An opening in the right-hand side skirt of a mobile robot has to be closed flush, for good, and this plate does it. The skirt is 3 mm sheet. With x forward from the robot's centre and z up from the floor, the opening runs from x 20.5 to 142.5 and z 212.5 to 275.5, with 4.5 mm corners; a tab 35 mm high, at mid-height, extends it to x 164.5. Two upright slots in the skirt, 4 mm wide and 10 mm high, break into its front edge at x 143, centred on z 220 and 268, and stay unfilled. Behind x 10 the skirt is cut away above z 233 for a scanner's slot, whose raw end should be backed by a rim about 15 mm wide, up to z 285. The scanner doesn't look at that end. Cleaning cloths and an occasional foot touch the plate. 12 a year.

A flush plate needs a front that fills the opening and a back that laps behind the skirt. Printing both as one PA12 piece in nylon powder avoids a joint; it is filled and painted to match the skirt.

The front is 3 mm thick, like the sheet, and 0.5 mm smaller than the opening all round, tab included. Behind it lies a 2 mm flange, 159 mm long and 50 mm high. It reaches 8 mm past the front at both ends, which gives glue a hold on the skirt; above and below it stays within the main opening, but laps the skirt round the tab. It also backs the two slots, which stay 3 mm wide beside the front, except for the outermost 4 mm of each: there they are open right through.

At the rear the flange runs on as a rim from x −5, between z 233 and 285. It shows 15 mm wide in the end of the scanner's slot and also bonds to the narrow strip of skirt between slot and opening.

CAD program (build123d, mm):

```python
"""Hatch."""

from build123d import *

HALF_WIDTH = 270
WALL = 3  # of the skirt, and of the plate's front
SKIRT_TOP = 285
SLOT_LOW = 233
SLOT_END = 10
SLOT_RIM = 15
HATCH = (21, 142, 213, 275)
HATCH_TAB = (22, 34)
SIDE = Plane.XZ.offset(HALF_WIDTH)  # the skirt's outer face on the robot's right, looking outward


def hatch_sketch(plane, gap):
    x0, x1, z0, z1 = HATCH
    with BuildSketch(plane) as sketch:
        with Locations(((x0 + x1) / 2, (z0 + z1) / 2)):
            RectangleRounded(x1 - x0 + 2 * gap, z1 - z0 + 2 * gap, 4 + gap)
        with Locations((x1, (z0 + z1) / 2)):
            RectangleRounded(2 * (HATCH_TAB[0] + gap), HATCH_TAB[1] + 2 * gap, 4 + gap)
    return sketch.sketch


x0, x1, z0, z1 = HATCH
with BuildPart() as hatch:
    extrude(hatch_sketch(SIDE, 0), -WALL)
    with BuildSketch(SIDE.offset(-WALL)):  # flange behind the skirt
        with Locations(((x0 + x1 + HATCH_TAB[0]) / 2, (z0 + z1) / 2)):
            RectangleRounded(x1 - x0 + HATCH_TAB[0] + 16, z1 - z0 - 12, 4)
        with Locations((SLOT_END - SLOT_RIM, SLOT_LOW)):  # it shows as a rim in the slot's end
            Rectangle(x0 - SLOT_END + SLOT_RIM, SKIRT_TOP - SLOT_LOW, align=Align.MIN)
    extrude(amount=-2)

result = hatch.part
```
